This moving block of a linear slide links a ball nut and two guide blocks to the customer's table, which carries 60 kg and is held by four M6 screws on 80 x 35 mm. From the screw axis, the guide blocks are centred at ±30.5 mm with their tops 7.5 mm below it, and each is 27 mm wide, 45.4 mm long and drilled M3 on 20 x 20 mm; the nut has a 28 mm body 40 mm long, six M5 screws on a 38 mm circle at 0, 180 and ±45 degrees from level on each side, and may sit 0.2 mm off its true height. The fixed rails, 12 mm wide, reach to 12.5 mm under the axis and the bed beside them to 18.8 mm, thrust at the table is 1,130 N in work and 2,260 N at a stall, and 1,200 pieces are wanted yearly. Accessories take four M5 holes in each end, at 29 mm out and 8.5 mm above the axis and at 33 mm out and 2.5 mm below it on both sides, and a sensor flag takes one M5 in the right side.

Thrust at the table tips the guides, so the load face should be low. I put it 22.5 mm above the axis, which gives 25 N m in work and 51 N m at a stall. The nut's bore still has 8 mm of metal over it, and the M6 threads are 12 mm deep.

The block is 102 x 50 x 40 mm, milled from solid 6061-T6. The guide seats and the nut's face are cut in one set-up, so they are square to each other. Pockets 27.1 x 48 mm and 10 mm deep take the guide blocks, which are screwed down from above.

The nut's bore is 28.5 mm, so the nut can find its own height before its flange is tightened. The tight spot is the 1 mm wall between each pocket and the lowest nut screw, so those screws need a low torque.

The model, in CadQuery:

```python
"""Carriage. The origin is the middle of the underside."""

from math import cos, radians, sin, tan
import cadquery as cq

TAP_DRILL = {3: 2.5, 4: 3.3, 5: 4.2, 6: 5.0}
CLEARANCE = {3: 3.4, 4: 4.5, 5: 5.5, 6: 6.4}
DRILL_POINT = 140
MOUTH = 0.2  # countersink of a tapped hole, beyond its thread
EDGE = 0.3  # broken edges
LEAD_IN = 0.5  # mouths of the nut's bore
AXIS_Z = 35
CORNERS = ((-1, -1), (1, -1), (1, 1), (-1, 1))
BASE_H = 15
SEAT_DEPTH = 0.5
SEAT_Z = BASE_H - SEAT_DEPTH
RAIL_X = 30.5
BLOCK_LOW = 3
BLOCK_TOP = 13
BLOCK_HOLES = 20
NUT_D = 28
NUT_PCD, NUT_HOLE_ANGLES = 38, (-45, 0, 45, 135, 180, 225)
NUT_HOLES = [(NUT_PCD / 2 * cos(radians(a)), NUT_PCD / 2 * sin(radians(a))) for a in NUT_HOLE_ANGLES]
ACCESSORY_PAIR = ((29, 8.5), (33, -2.5))  # M5 for accessories, out and up from the screw's axis
ACCESSORY_HOLES = [(side * x, up) for side in (-1, 1) for x, up in ACCESSORY_PAIR]
CARRIAGE_W, CARRIAGE_L, CARRIAGE_H, CARRIAGE_CORNER_R = 102, 50, 40, 0.5
CARRIAGE_Z = SEAT_Z + BLOCK_LOW
POCKET_W, POCKET_L, POCKET_R = 27.1, 48, 1.6  # pockets that take the MGN12H guide block's whole outline, 27 x 45.4; the notch opens their ends for the rail
POCKET_DEPTH = BLOCK_TOP - BLOCK_LOW
NOTCH_W = 19
NUT_SEAT_D = NUT_D + 0.5  # the nut floats in it, and is screwed fast once the bearings hold the screw in line
AXIS_H = AXIS_Z - CARRIAGE_Z  # above the carriage's underside
BLOCK_SCREWS = [(side * RAIL_X + a * BLOCK_HOLES / 2, b * BLOCK_HOLES / 2) for side in (-1, 1) for a, b in CORNERS]
BLOCK_CBORE_D = 6
BLOCK_CBORE_DEPTH = 8
LOAD_W, LOAD_L = 80, 35  # four M6
LOAD_HOLES = [(a * LOAD_W / 2, b * LOAD_L / 2) for a, b in CORNERS]
LOAD_THREAD, LOAD_DRILL = 12, 15
FACE_THREAD, FACE_DRILL = 9.3, 11  # M5 holes in both ends
FLAG_Y, FLAG_Z, FLAG_THREAD, FLAG_DRILL = -14, 16.5, 6, 8  # M5 in the right side


def point_length(d):
    """Length of a drill's cone."""
    return d / 2 / tan(radians(DRILL_POINT / 2))


def tapped_hole(size, thread, drilled=None):
    """The room of a tapped hole below z = 0: countersink, thread and, if it is blind, the drill's run-out."""
    r, core = size / 2, TAP_DRILL[size] / 2
    floor = [(core, -thread), (core, -drilled), (0, -drilled - point_length(2 * core))] if drilled else [(0, -thread)]
    points = [(0, 0), (r + MOUTH, 0), (r, -MOUTH), (r, -thread), *floor]
    return cq.Workplane("XZ").polyline(points).close().revolve(360, (0, 0, 0), (0, 1, 0)).val()


def stepped_bore(*steps, lead_in=LEAD_IN):
    """The room of a bore below z = 0, from steps (diameter, depth), each with its lead-in."""
    points, top = [(0, 0)], 0
    for d, depth in steps:
        points += [(d / 2 + lead_in, -top), (d / 2, -top - lead_in), (d / 2, -depth)]
        top = depth
    points.append((0, -top))
    return cq.Workplane("XZ").polyline(points).close().revolve(360, (0, 0, 0), (0, 1, 0)).val()


def to_motor(y, x=0, z=AXIS_Z):
    """A place whose z points to the motor and whose y is up."""
    return cq.Workplane(cq.Plane(origin=(x, y, z), xDir=(1, 0, 0), normal=(0, -1, 0)))


def to_end(y, x=0, z=AXIS_Z):
    """A place whose z points to the far end and whose y is up."""
    return cq.Workplane(cq.Plane(origin=(x, y, z), xDir=(-1, 0, 0), normal=(0, 1, 0)))


def cut_at(body, place, points, tool):
    """The body less the tool at each point of a place."""
    return body.copyWorkplane(place).pushPoints(points).cutEach(lambda loc: tool.moved(loc), True)


pocket = (
    cq.Workplane("XY")
    .box(POCKET_W, POCKET_L, POCKET_DEPTH, centered=(True, True, False))
    .edges("|Z")
    .fillet(POCKET_R)
    .union(cq.Workplane("XY").box(NOTCH_W, CARRIAGE_L, POCKET_DEPTH, centered=(True, True, False)))
)

carriage = (
    cq.Workplane("XY")
    .box(CARRIAGE_W, CARRIAGE_L, CARRIAGE_H, centered=(True, True, False))
    .edges("|Z")
    .fillet(CARRIAGE_CORNER_R)
    .cut(pocket.translate((-RAIL_X, 0, 0)))
    .cut(pocket.translate((RAIL_X, 0, 0)))
    .faces("<Z or >Z")
    .edges()
    .chamfer(EDGE)
)

top = cq.Workplane("XY", origin=(0, 0, CARRIAGE_H))
carriage = (
    carriage.copyWorkplane(top)
    .pushPoints(BLOCK_SCREWS)
    .cboreHole(CLEARANCE[3], BLOCK_CBORE_D, BLOCK_CBORE_DEPTH)
)
carriage = cut_at(carriage, top, LOAD_HOLES, tapped_hole(6, LOAD_THREAD, LOAD_DRILL))

near, far = to_motor(-CARRIAGE_L / 2, 0, AXIS_H), to_end(CARRIAGE_L / 2, 0, AXIS_H)
face_hole = tapped_hole(5, FACE_THREAD, FACE_DRILL)
for end in (near, far):
    carriage = cut_at(carriage, end, [(0, 0)], stepped_bore((NUT_SEAT_D, CARRIAGE_L / 2)))
    carriage = cut_at(carriage, end, ACCESSORY_HOLES, face_hole)
carriage = cut_at(carriage, near, NUT_HOLES, face_hole)

right = cq.Workplane("YZ", origin=(CARRIAGE_W / 2, 0, 0))
carriage = cut_at(carriage, right, [(FLAG_Y, FLAG_Z)], tapped_hole(5, FLAG_THREAD, FLAG_DRILL))

result = carriage
```
